Background: a wooden crossbar ties two wooden posts on a robot and holds up cables. Each of its ends butts against a post and needs a connector in the corner above it.

Measured from that corner:
- Post: a flat upright face 30 mm wide, with M5 bolts through it 26 and 52 mm up.
- Bar: a flat top 26 mm wide, with M5 bolts through it 15 and 39 mm out. Both pairs lie on one centreline.
- Bolt heads are 9.5 mm across.
- Worst load: someone rests a hand on the bar's middle with 100 N, so 50 N hangs on each end.
- The connector must not stand out beyond the bar's sides, where cables run.
- Dry rooms; it stays visible.
- 200 pieces a year.

The corner asks for a plain L, and stock angle would need cutting and drilling anyway, so I laser-cut strips of 2 mm S235 with their holes and bend them once.

A width of 16 mm seats the 9.5 mm heads, leaves 5 mm of steel beside each 5.5 mm hole and stays well inside the 26 mm bar. The legs end 8 and 9 mm past their last holes, which makes them 60 and 48 mm long.

The bar hangs from the horizontal leg. If its end is free to tilt, 50 N acts at the first bolt, 15 mm from the post: 0.75 N m at the bend, on a modulus of 10.7 mm³, is about 70 MPa, against 235. The inside radius is 2 mm, equal to the thickness.

Zinc plating is enough in a dry room. The leg ends are rounded to 3 mm and the pieces tumbled, so they don't cut cables or fingers.

CAD program (CadQuery, mm):

```python
"""Crossbar angle."""

import cadquery as cq

STRIP = 2
CLEAR = {2.5: 2.6, 3: 3.4, 4: 4.5, 5: 5.5, 6: 6.6}  # holes for rivets and screws
BAR_ANGLE = dict(t=STRIP, r=2, wide=16, upright=60, foot=48, upright_holes=(26, 52), foot_holes=(15, 39), d=5)

angle = BAR_ANGLE
end_radius = 3

t = angle["t"]
bracket = (
    cq.Workplane("XZ")
    .polyline([(0, angle["upright"]), (0, 0), (angle["foot"], 0), (angle["foot"], t), (t, t), (t, angle["upright"])])
    .close()
    .extrude(angle["wide"] / 2, both=True)
)
bracket = bracket.edges("|Y").edges(cq.selectors.NearestToPointSelector((t, 0, t))).fillet(angle["r"])
bracket = bracket.edges("|Y").edges(cq.selectors.NearestToPointSelector((0, 0, 0))).fillet(angle["r"] + t)
bracket = bracket.edges("(>Z and |X) or (>X and |Z)").fillet(end_radius)

upright_holes = (
    cq.Workplane("YZ")
    .pushPoints([(0, z) for z in angle["upright_holes"]])
    .circle(CLEAR[angle["d"]] / 2)
    .extrude(t)
)
foot_holes = (
    cq.Workplane("XY")
    .pushPoints([(x, 0) for x in angle["foot_holes"]])
    .circle(CLEAR[angle["d"]] / 2)
    .extrude(t)
)

result = bracket.cut(upright_holes).cut(foot_holes)
```
